Turning this piece by its knob changes the width of a spray gun's fan, by throttling the air to the side jets from fully open to shut. Depths are from the outer face of its port. It turns in a bush with an M6 x 1 thread from 4.5 mm outside to 3 mm deep, then a 7 mm bore down to 11.2 mm, in which a 5 x 1 mm O-ring must seal. The step between them is the outward stop. The air passes a 9 mm chamber and leaves by a 5 mm hole, whose edge lies 21.5 mm deep. The knob has a 4 mm hole and must stay 8.5 mm out when the screw is open, 5 mm when shut. Air at 3 bar pushes outward with 12 N. Each of the 50,000 guns made a year has one.

The screw moves 3.5 mm between open and shut, three and a half turns, which gives the painter a fine setting. It is turned in one piece from C360 brass and chromed.

The tip is a 90° cone that grows to 5.8 mm, so it closes the edge of the 5 mm hole. It stays in the 9 mm chamber, with 1.6 mm all round for air, as the screw enters the bush from the inner end, spigot first. Behind it a 5 mm neck leaves room for air. A 6.9 mm land carries the O-ring in a groove of 5.4 mm root diameter: 0.8 mm of space for a 1 mm cord, a squeeze of about a fifth. This seals, and its drag holds the setting. The land's outer shoulder meets the bush's step when the screw is open, so the air cannot push it out.

The outer end is a 4.04 mm spigot, onto which the knob is pressed.

CAD program (CadQuery, mm):

```python
"""Fan screw."""

import cadquery as cq

M6_D, M6_RELIEF = 6, 4.7
PLAY = 0.05
NECK = 1.5


def relief(d, relief_d, z):
    """Profile of the relief from which a thread rises above a shoulder at z."""
    return [(relief_d, z), (relief_d, z + NECK), (d, z + NECK)]


def groove(d, root, z, width):
    """Profile of a square groove that is centred at z."""
    return [(d, z - width / 2), (root, z - width / 2), (root, z + width / 2), (d, z + width / 2)]


FAN = cq.Plane(origin=(-63, 21, -12), xDir=(1, 0, 0), normal=(0, 1, 0))
FAN_SEAT = (5, FAN.origin.y + 0.5)
BUSH_STEP = -3
BUSH_BORE = 7
SCREW_TRAVEL, SCREW_LAND, SCREW_SEAL, KNOB_SEAT, KNOB_TOP, SPIGOT_D = 3.5, BUSH_STEP - 3.5, BUSH_STEP - 1.75, 8.5, 17, 4


def screw_profile(seat_d, seat_depth):
    """A throttle screw, fully open: cone, neck, O-ring groove, stop shoulder, thread and the knurled spigot for its knob. The knurl is drawn plain."""
    z, land, spigot = SCREW_TRAVEL - seat_depth, BUSH_BORE - 2 * PLAY, SPIGOT_D + 0.04
    return [(seat_d - 3, z - 1.5), (seat_d + 0.8, z + 0.4), (seat_d + 0.8, z + 1.5), (5, z + 1.5), (5, SCREW_LAND),
            (land, SCREW_LAND), *groove(land, 5.4, SCREW_SEAL, 1.5), (land, BUSH_STEP), *relief(M6_D, M6_RELIEF, BUSH_STEP),
            (M6_D, KNOB_SEAT - 0.7), (M6_RELIEF, KNOB_SEAT), (spigot, KNOB_SEAT), (spigot, 15.8), (3.4, KNOB_TOP - 0.5)]


FAN_SCREW = screw_profile(*FAN_SEAT)


def spin(profile):
    """Revolves what lies between a profile and the Z axis."""
    corners = [(0, profile[0][1]), *[(d / 2, z) for d, z in profile], (0, profile[-1][1])]
    return cq.Workplane("XZ").polyline(corners).close().revolve(360, (0, 0), (0, 1))


result = spin(FAN_SCREW)
```
